This part joins a pool cleaner's swivel to the push-on cuff of a standard 38 mm (1½ inch) pool hose. Take heights from the top face of a flat thrust washer, 38.2 mm inside and 52.6 mm outside, on which the part turns. A fixed bearing sleeve, 37.6 mm across, stands up 13.2 mm inside it and must not be touched. From within the sleeve comes the swivel's ASA tube, to which this part is joined for good. The tube ends at 41.2 mm, tapers from 32.1 to 31.7 mm over its last 14 mm, and has a 27.4 mm bore at its end.

The hose is hauled, or worked off sideways, with 100 N at the tip. Debris must pass without a ledge to catch on. It lives in sun and chlorine. Make 30,000 yearly.

The tube is ASA, so the cone is too: the pair can be solvent-cemented. A taper socket 14 mm long fits the tube with 0.04 mm of room. Over about 1,400 mm² of joint, a 100 N haul is only 0.07 MPa.

For the cuff, the outside grows from 37.6 mm at the tip to 38.8 mm, so it tightens as it is pushed on. Five grooves, 0.25 mm deep, help it grip.

Toward the body four ribs grow from 45.6 to 56.8 mm across. The largest forms the skirt that bears on the washer, in a ring from 48 to 52.2 mm across. Inside the skirt the bore clears the fixed sleeve. Beyond the tube's end the bore widens toward the hose, so debris meets no step that faces the flow.

Two mould halves form the ribs, and two cores meet at the bore's stop.

The part in CadQuery (millimetres):

```python
"""Hose cone. Its axis is X, toward the hose; the top face of the washer is at x = 443.8."""

import math
import cadquery as cq

PIN_DRAFT = math.tan(math.radians(0.7))
NECK_U = 433  # lower end of the fixed bearing sleeve
JOURNAL_R = 16.5
SWIVEL_BORE_R = 14.3
SHOULDER_U = NECK_U - 0.75  # end play, so that a side pull is borne by the sleeve and cannot pinch the washer
SLEEVE_R, SLEEVE_TOP = 18.8, 457  # the fixed bearing sleeve, which reaches up into the hose cone
WASHER_U = 441.8
WASHER_T = 2
CONE_U = WASHER_U + WASHER_T + 0.05
CONE_RIBS, CONE_RIB_PITCH, CONE_RIB_T = [28.4, 26.2, 24.1, 22.8], 7.3, 4
CONE_WAISTS = [23.6, 21.6, 20]
HOSE_R, TIP_R, TIP_U = 19.4, 18.8, 494  # taper for the push-on cuff of a 1 1/2 inch (38 mm) pool hose
HOSE_RINGS, HOSE_RING_PITCH, HOSE_RING_DEPTH = 5, 3.6, 0.25  # fine grooves that grip the cuff
SWIVEL_STOP, CEMENT_L, CEMENT_GAP = 485, 14, 0.04  # the spigot is solvent-cemented into a taper socket of the cone


def journal(u):
    """Radius of the swivel spigot, which is drafted from its shoulder to its tip."""
    return JOURNAL_R - (u - SHOULDER_U) * PIN_DRAFT


def cone_bore():
    """The inside of the hose cone as (u, radius), from the skirt to the tip."""
    socket = SWIVEL_STOP - CEMENT_L
    return [(CONE_U, CONE_RIBS[0] - 4.4), (SLEEVE_TOP + 1, SLEEVE_R + 0.6), (socket - 2, JOURNAL_R + 1), *((u, journal(u) + CEMENT_GAP) for u in (socket, SWIVEL_STOP)), (SWIVEL_STOP, SWIVEL_BORE_R + 0.4),
            (SWIVEL_STOP + 1.5, SWIVEL_BORE_R + 0.5), (SWIVEL_STOP + 4, TIP_R - 2.3), (TIP_U, TIP_R - 2.1)]


half = CONE_RIB_T / 2
profile = cq.Workplane("XY").moveTo(*cone_bore()[0])
for k, (r, waist) in enumerate(zip(CONE_RIBS, [*CONE_WAISTS, HOSE_R])):
    u = CONE_U + half + 0.3 + k * CONE_RIB_PITCH
    root = (u - half - 0.3, CONE_WAISTS[k - 1] - 0.2) if k else (CONE_U, r - half - 0.3)
    at = (u + half + 0.3, waist)
    profile = (
        profile.lineTo(*root)
        .lineTo(u - half, r - half)
        .threePointArc((u, r), (u + half, r - half))
        .lineTo(*at)
    )
for point in [(TIP_U - 0.7, TIP_R), (TIP_U, TIP_R - 0.6), *cone_bore()[:0:-1]]:
    profile = profile.lineTo(*point)
cone = profile.close().revolve(360, (0, 0, 0), (1, 0, 0))

rings = [TIP_U - (k + 1) * HOSE_RING_PITCH for k in range(HOSE_RINGS)]
grooves = (
    cq.Workplane("XY")
    .pushPoints([(u, TIP_R + (HOSE_R - TIP_R) * (TIP_U - u) / (TIP_U - at[0])) for u in rings])
    .polygon(4, 2 * HOSE_RING_DEPTH)
    .revolve(360, (0, 0, 0), (1, 0, 0))
)

result = cone.cut(grooves)
```
